This is the main plate of a hand-swung probe arm. It runs from the grip through the pivot to a short tail.

Datum: the pivot, arm upright; z up, y to the rear.
- Pivot: flanged bush, 12 mm outside, flange 18 x 1 mm on the outer side, to stand out 0.5 mm.
- Grip: M6 screw at z = 255.
- Spacer and second plate on the inner side: M5 screws into this part at z = 32 and 80, 4 mm dowels at z = 46 and 60.
- Probe shoe: 7 mm bush at z = 111.5, 4 mm stop pin at z = 128.5.
- Gas spring, 50 N: M4 ball stud at y = -28, z = -28.
- Lower stop: with the arm swung 99.5 degrees forward, a vertical screw 27 mm behind the pivot presses down on a hardened button, whose 4 mm shank seats 12 mm above the pivot.

A hand may put 150 N on the grip in any direction. Ten a year.

Everything lies in one plane, so the lever is a flat profile milled from 10 mm 6061-T6, which keeps the swinging arm light.

The bar is 26 mm wide. The hard case is a sideways push: 150 N x 175 mm = 26 N m at the upper M5 hole, where 21 mm of width remains. That gives 75 MPa, well below yield.

Behind the pivot the bar widens to an 18 mm radius, leaving metal round the 12 mm bush. A recess 0.5 mm deep lets in half the flange, and a chamfer clears the radius under it.

Below, a toe reaches forward to the ball stud. A heel behind it has a flat that lies level at the end of the swing, so the stop screw meets its button squarely. The button takes 150 x 255 / 27 = 1.4 kN from the screw's small tip, whose edge would wear into bare aluminium.

Dowel and stop-pin holes are reamed 0.02 mm under size, so this plate holds the pins.

CAD program (build123d, mm):

```python
"""Lever."""

import math
from build123d import *

CLEAR = {3: 3.4, 4: 4.5, 5: 5.5, 6: 6.6, 8: 9.0}
LEAD_IN, PRESS = 0.3, 0.02  # mouths of fits; how far under size a dowel's pressed hole is reamed
LEVER_T = 10
BUSH_SINK = 0.5
SIDE_REAR = 37
SIDE_TOP = 32
BRIDGE_W = 20
BRIDGE_T = 12
BRIDGE_Y, BRIDGE_Z = SIDE_REAR - BRIDGE_W / 2, SIDE_TOP - BRIDGE_T
LEAN, SWING = 10, 89.5  # degrees: the raised arm's lean forward from upright, and its swing from there to the lower stop
OVERTRAVEL = 8  # degrees; only for the lug of the second plate, which this part lacks
ARM_W, HUB_R, ARM_NECK_R = 26, 18, 5
GRIP_Z = 255
SHOE_Z = 120
TAIL_AT, TAIL_R = (-28, -28), 7
HEEL_H = 12  # at the end of the swing the heel lies level, this far above the pivot
REST_SHANK = (4, 6)
ARM_SCREWS = (32, 80)
ARM_DOWELS = (46, 60)  # dowels
BUSH_D = 12
BUSH_SEAT_CHAMFER = 1.2
BUSH_RECESS_D = 19
SHOE_PIN_Z = -8.5
SHOE_BUSH_D = 7
SHOE_STOP_D = 4
SHOE_STOP_Z = 8.5
X = Vector(1, 0, 0)
Z = Vector(0, 0, 1)
DOWN = (Align.CENTER, Align.CENTER, Align.MAX)
BOTH = (-1, 1)


def on(x, y, z, way=Z):
    """A place on a face whose normal is way: holes and screws go in against it."""
    return Plane(origin=(x, y, z), z_dir=way).location


def bore(places, d, depth):
    with Locations(*places):
        Cylinder(d / 2, depth, align=DOWN, mode=Mode.SUBTRACT)


def sink(places, d, depth):
    """A 90 degree cone from d at the face."""
    with Locations(*places):
        Cone(d / 2 - depth, d / 2, depth, align=DOWN, mode=Mode.SUBTRACT)


def reamed(places, d, depth):
    """A through hole of H7 with a lead-in at both mouths."""
    bore(places, d, depth)
    sink([*places, *(p * on(0, 0, -depth, -Z) for p in places)], d + 2 * LEAD_IN, LEAD_IN)


def dowelled(places, d, depth):
    """A blind reamed hole, drilled on past the reamer."""
    bore(places, d, depth)
    bore(places, d - 0.2, depth + 1.5)
    sink(places, d + 2 * LEAD_IN, LEAD_IN)


def corners(sketch, *spots):
    """The vertices of a sketch that lie nearest to the spots."""
    return [sketch.vertices().sort_by_distance((*spot, 0))[0] for spot in spots]


def tangent_band(a, ra, b, rb):
    """Corners of the band whose sides touch two circles."""
    along = math.atan2(b[1] - a[1], b[0] - a[0])
    off = math.acos((ra - rb) / math.dist(a, b))
    return [(c[0] + r * math.cos(along + s * off), c[1] + r * math.sin(along + s * off)) for c, r, s in ((a, ra, -1), (b, rb, -1), (b, rb, 1), (a, ra, 1))]


def heel(y):
    """The point of the lever's heel that lies y behind the pivot at the end of the swing."""
    return tuple(Vector(y, HEEL_H).rotate(Axis.Z, -LEAN - SWING))[:2]


REST_PLACE = Rot(-LEAN - SWING, 0, 0) * Pos(0, BRIDGE_Y, HEEL_H)


def arm_outline(top, round_end=True, tail=False, lug=False):
    """Hub and bar, as lever, spacer and second plate share them."""
    with BuildSketch(Plane.YZ) as outline:
        Circle(HUB_R)
        neck = math.sqrt(HUB_R**2 - (ARM_W / 2) ** 2)
        necks = [(s * ARM_W / 2, neck) for s in BOTH]
        if tail:  # the toe takes the gas spring, the heel meets the lower stop
            sole = TAIL_AT[1] - TAIL_R
            reach = (heel(0)[1] - sole) / math.sin(math.radians(LEAN + SWING))
            (y0, z0), (y1, z1) = tangent_band((0, 0), HUB_R, TAIL_AT, TAIL_R)[:2]
            Rectangle(HUB_R, 2 * HUB_R, align=(Align.MAX, Align.CENTER), mode=Mode.SUBTRACT)
            Polygon((-ARM_W / 2, z0 + (-ARM_W / 2 - y0) * (z0 - z1) / (y0 - y1)), (y1, z1), (TAIL_AT[0], sole), heel(reach), heel(0), align=None)
            with Locations(TAIL_AT):
                Circle(TAIL_R)
            necks.append(heel(math.sqrt(HUB_R**2 - HEEL_H**2)))
        if lug:  # on the second plate only
            low, high = (tuple(Vector(SIDE_REAR - BRIDGE_W, z).rotate(Axis.Z, OVERTRAVEL - LEAN))[:2] for z in (BRIDGE_Z, SIDE_TOP))
            Polygon((0, 0), (HUB_R, 0), low, high, (0, high[1]), align=None)
            necks[1] = (ARM_W / 2, high[1])
        Rectangle(ARM_W, top, align=(Align.CENTER, Align.MIN))
        if round_end:
            with Locations((0, top)):
                Circle(ARM_W / 2)
        fillet(corners(outline, *necks), ARM_NECK_R)
    return outline.sketch


def arm_plate_holes(outside, tight=0):
    """Bush seats, dowels and stop pin of lever and second plate; outside is the side of the bush's flange. The pins are tight in the lever only."""
    reamed([on(LEVER_T / 2, 0, 0, X)], BUSH_D, LEVER_T)
    bore([on(outside * LEVER_T / 2, 0, 0, outside * X)], BUSH_RECESS_D, BUSH_SINK)
    sink([on(outside * (LEVER_T / 2 - BUSH_SINK), 0, 0, outside * X)], BUSH_D + 2 * BUSH_SEAT_CHAMFER, BUSH_SEAT_CHAMFER)
    reamed([on(LEVER_T / 2, 0, SHOE_Z + SHOE_PIN_Z, X)], SHOE_BUSH_D, LEVER_T)
    reamed([on(LEVER_T / 2, 0, z, X) for z in ARM_DOWELS], 4 - tight, LEVER_T)
    reamed([on(LEVER_T / 2, 0, SHOE_Z + SHOE_STOP_Z, X)], SHOE_STOP_D - tight, LEVER_T)


with BuildPart() as lever:
    extrude(arm_outline(GRIP_Z, tail=True), amount=LEVER_T / 2, both=True)
    arm_plate_holes(-1, PRESS)
    dowelled([REST_PLACE], REST_SHANK[0] - PRESS, REST_SHANK[1] + 1)
    bore([on(LEVER_T / 2, 0, z, X) for z in ARM_SCREWS], 5, LEVER_T)
    bore([on(LEVER_T / 2, *TAIL_AT, X)], 4, LEVER_T)
    bore([on(LEVER_T / 2, 0, GRIP_Z, X)], CLEAR[6], LEVER_T)

result = lever.part
```
